This is the fixed frame of a microscope objective whose lens barrel slides back when struck. Distances run forward from the mounting shoulder.

- Nosepiece: RMS thread, port 20.36 mm, 5 mm free depth.
- Nickel-plated brass barrel, 16.96 mm, sliding 2 mm; axis true to the mounting thread.
- Rear cover: 17.5 x 0.5 thread, from -3.7 to -0.5; carries 100 N rearward.
- Stop ring: same thread, rear face at 36.5 ± 0.2.
- Sleeve: bore 21.5, from 0.8 to 33.1; internal flat 10.2 from the axis over its last 2 mm; passes on 0.3 N m.
- Front cap: 20 x 0.5 thread from 33.1 to 37.3, then a 19.5 cavity to 39.3. It must bear on the sleeve.
- Barrel's guide screw: 3 mm head at 19.6, top 9.4 from the axis, moving 2 mm back.
- Tool access to four 1.5 mm barrel holes at 30.6, 45 degrees off the screw.
- 5 to 40 C; 20,000 a year.

The barrel must run true to the mounting thread, so the part is turned in brass C360 with guide bore, RMS thread and shoulder cut in one chucking. Brass also matches the barrel's expansion, which keeps the 0.04 mm play of the 17 mm bore constant.

A 23 mm flange, 0.8 mm thick, seats on the nosepiece and backs the sleeve. The sleeve is guided by two lands of 21.46 mm, 3 and 4 mm long. Between them the body drops to 19.2 mm, leaving a 1.1 mm wall. A flat 10.15 mm from the axis takes the sleeve's torque with 0.05 mm of play.

The front land ends 0.2 mm short of the cap, so the cap clamps the sleeve and not the body. The slot is 3.1 mm wide and 6 mm long: 3 for the screw head, 2 for travel and 0.5 spare at each end. Four 2 mm holes give access to the barrel's holes. Every thread that ends at a step has a relief.

The model, in CadQuery:

```python
"""Main body. Heights run forward from its rear face, 3.7 mm behind the mounting shoulder.

Names in _Z count from the rear cover's rear face, 0.8 mm further back.
"""

import math
import cadquery as cq

BARREL_D, TIP_Z = 24, 49.2
EDGE = 0.2  # broken edges
PLAY = 0.04  # off the shaft of the sliding barrel and of the sleeve's lands
CLEAR = 0.2  # between faces that must not locate
LEAD_IN = 0.4
RELIEF_W, RELIEF_OVER = 1, 0.2  # thread reliefs: width, and diameter over a female thread
COVER_FLANGE = 0.8
COVER_THREAD = 17.5
RMS_D = 20.24
RMS_L, RMS_LEAD_IN = 2.6, 0.5
SHOULDER_Z, SHOULDER_D, SHOULDER_T = 4.5, 23, 0.8
BODY_L, GUIDE_BORE, CAP_THREAD, BODY_NOSE_L = 42.7, 17, 20, 1.5
BODY_WAIST_D, BODY_REAR_LAND, BODY_FRONT_LAND, BODY_THREAD_DEPTH = 19.2, 3, 4, 3.5
RAMP = 1.5  # from a land down to a waist
ACCESS_D = 2  # over the barrel's centring holes
STOP_THREAD = 17.5
STOP_THREAD_DEPTH = 2.5
SLEEVE_L = 32.3  # from the flange to the cap
SLEEVE_BORE = 21.5
FLAT_AT, FLAT_L, FLAT_PLAY = 10.2, 2, 0.05  # a flat in the sleeve's mouth keys it to the body
CENTRING_HOLES = 4
CENTRING_ANGLE = 45
CENTRING_RISE = 1
STROKE = 2
HEAD_D = 3
SLOT_W = 3.1
SLOT_SPARE = 0.5  # at each end: the screw only keeps the barrel from turning
NEST_FLOOR = 1.7
SHIM_T = 0.1
MENISCUS_L = 2
DOUBLET_L = 4.8
TRIPLET_L = 6.5
FIELD_L = 6
REAR_L = 8
BODY_Z = COVER_FLANGE
SLEEVE_Z = SHOULDER_Z + SHOULDER_T
CAP_Z = SLEEVE_Z + SLEEVE_L
SHIM_Z = TIP_Z - NEST_FLOOR - SHIM_T
MENISCUS_Z = SHIM_Z - MENISCUS_L
DOUBLET_Z = MENISCUS_Z - DOUBLET_L
TRIPLET_Z = DOUBLET_Z - TRIPLET_L
FIELD_Z = TRIPLET_Z - FIELD_L
REAR_Z = FIELD_Z - REAR_L
SCREW_Z = REAR_Z + REAR_L / 2
CENTRING_Z = TRIPLET_Z + CENTRING_RISE
LAND_D = SLEEVE_BORE - PLAY
SHOULDER_AT, SLEEVE_AT = SHOULDER_Z - BODY_Z, SLEEVE_Z - BODY_Z
NECK_AT = CAP_Z - BODY_Z - CLEAR  # short of the cap, which must bear on the sleeve
BODY_NOSE_D, BODY_NOSE_AT = CAP_THREAD - 2 * LEAD_IN, BODY_L - BODY_NOSE_L
BODY_WAIST_FROM, BODY_WAIST_TO = SLEEVE_AT + BODY_REAR_LAND, NECK_AT - BODY_FRONT_LAND
SLOT_AT, SLOT_L = SCREW_Z - STROKE / 2 - BODY_Z, HEAD_D + STROKE + 2 * SLOT_SPARE


def half_section(*corners):
    """The sketch of a turned shape, from the axis out through its (diameter, height) corners and back."""
    points = [(0, corners[0][1]), *[(d / 2, z) for d, z in corners], (0, corners[-1][1])]
    return cq.Workplane("XZ").polyline(points).close()


def bore(d, start, end):
    return cq.Workplane("XY", origin=(0, 0, start)).circle(d / 2).extrude(end - start)


def groove(d, start, width):
    return cq.Workplane("XY", origin=(0, 0, start)).circle(BARREL_D).circle(d / 2).extrude(width)


def female_thread(d, depth):
    """A fine thread in the rear face, and its relief."""
    return bore(d, 0, depth).union(bore(d + RELIEF_OVER, depth, depth + RELIEF_W))


def rims(piece, *corners):
    """The round edges at these (diameter, height) corners."""
    return piece.edges("%CIRCLE").filter(
        lambda edge: any(math.dist((2 * edge.radius(), edge.Center().z), corner) < 1e-3 for corner in corners))


body = half_section(
    (RMS_D, 0), (RMS_D, SHOULDER_AT), (SHOULDER_D, SHOULDER_AT), (SHOULDER_D, SLEEVE_AT),
    (LAND_D, SLEEVE_AT), (LAND_D, BODY_WAIST_FROM), (BODY_WAIST_D, BODY_WAIST_FROM + RAMP),
    (BODY_WAIST_D, BODY_WAIST_TO - RAMP), (LAND_D, BODY_WAIST_TO), (LAND_D, NECK_AT),
    (CAP_THREAD, NECK_AT), (CAP_THREAD, BODY_NOSE_AT - LEAD_IN), (BODY_NOSE_D, BODY_NOSE_AT), (BODY_NOSE_D, BODY_L),
).revolve(360, (0, 0, 0), (0, 1, 0))
body = rims(body, (RMS_D, 0)).chamfer(RMS_LEAD_IN)
body = rims(body, (SHOULDER_D, SHOULDER_AT), (LAND_D, NECK_AT), (BODY_NOSE_D, BODY_L)).chamfer(EDGE)
body = (
    body
    .cut(groove(RMS_D - 2 * RMS_LEAD_IN, RMS_L, SHOULDER_AT - RMS_L))
    .cut(groove(CAP_THREAD - 2 * LEAD_IN, NECK_AT, RELIEF_W))
    .cut(bore(GUIDE_BORE, 0, BODY_L))
    .cut(female_thread(COVER_THREAD, BODY_THREAD_DEPTH))
    .cut(female_thread(STOP_THREAD, STOP_THREAD_DEPTH)
         .rotate((0, 0, 0), (1, 0, 0), 180).translate((0, 0, BODY_L)))
)

centring_hole = (
    cq.Workplane("YZ", origin=(0, 0, CENTRING_Z - BODY_Z)).circle(ACCESS_D / 2).extrude(BARREL_D / 2)
)
for i in range(CENTRING_HOLES):
    body = body.cut(centring_hole.rotate((0, 0, 0), (0, 0, 1), CENTRING_ANGLE + i * 360 / CENTRING_HOLES))

flat = (
    cq.Workplane("XY", origin=(FLAT_AT - FLAT_PLAY, 0, NECK_AT - FLAT_L))
    .box(BARREL_D, BARREL_D, FLAT_L, centered=(False, True, False))
)
slot = cq.Workplane("YZ").center(0, SLOT_AT).slot2D(SLOT_L, SLOT_W, 90).extrude(BARREL_D / 2)

result = body.cut(flat).cut(slot)
```
